Three self-sealing gas couplings pass through the sheet panels of a helium compressor, and each needs a nut to clamp it there. The coupling has a 5/8-18 UNF male thread and comes from behind through a 16.3 mm hole in 1.2 mm sheet, until its shoulder meets the back. Hoses and dust caps screw onto the same thread in front: a cap's rim comes to 6.3 mm from the panel's face, and a hose's union nut, 19 mm across flats, to 6.8 mm. A label round two of the couplings leaves a 23 mm circle free. The coupling is held against turning from behind, so hose torque doesn't reach the nut. One nut comes off whenever the gas cleaner is changed, every 10,000 hours. The unit stands in laboratories at 4 to 30 °C. Yearly need: 900.

Height is the tight dimension here, because nut, cap and hose share one thread. At 6 mm the nut stays 0.3 mm short of the cap's rim and 0.8 mm short of the union nut, so both can close fully. It still has 6/1.41, a little over four turns of thread.

The hexagon is 19 mm across flats, like the hose's union nut, so one spanner does both jobs at a cleaner change. Its corners measure 21.9 mm and turn inside the label's 23 mm circle. They are chamfered on both faces, so the nut can go on either way round and no sharp corner digs into the panel's paint.

I turn it from hexagon bar, which brings the flats with it, and tap it right through. Free-cutting steel 11SMnPb30 gives short chips and a clean thread at 900 a year. It would rust bare, so it is zinc-plated, and the tap must leave room for the plating.

The model, in build123d:

```python
"""Panel nut."""

from build123d import *

UNF = 15.875
BODY_AF = 19
NUT_H = 6


def hexagon(flats, z0, z1):
    """The outline of a hexagon with its corners chamfered at both ends."""
    return [(flats - 0.4, z0), (flats + 3.6, z0 + 1.2), (flats + 3.6, z1 - 1.2), (flats - 0.4, z1)]


profile = [(UNF, 0), *hexagon(BODY_AF, 0, NUT_H), (UNF, NUT_H)]
flats = BODY_AF
sides = 6

with BuildPart() as part:
    with BuildSketch(Plane.XZ):
        Polygon(*[(d / 2, z) for d, z in profile], align=None)
    revolve(axis=Axis.Z)
    if flats:
        with BuildSketch():
            RegularPolygon(flats / 2, sides, major_radius=False, rotation=45 * (sides == 4))
        extrude(amount=60, both=True, mode=Mode.INTERSECT)

result = part.part
```
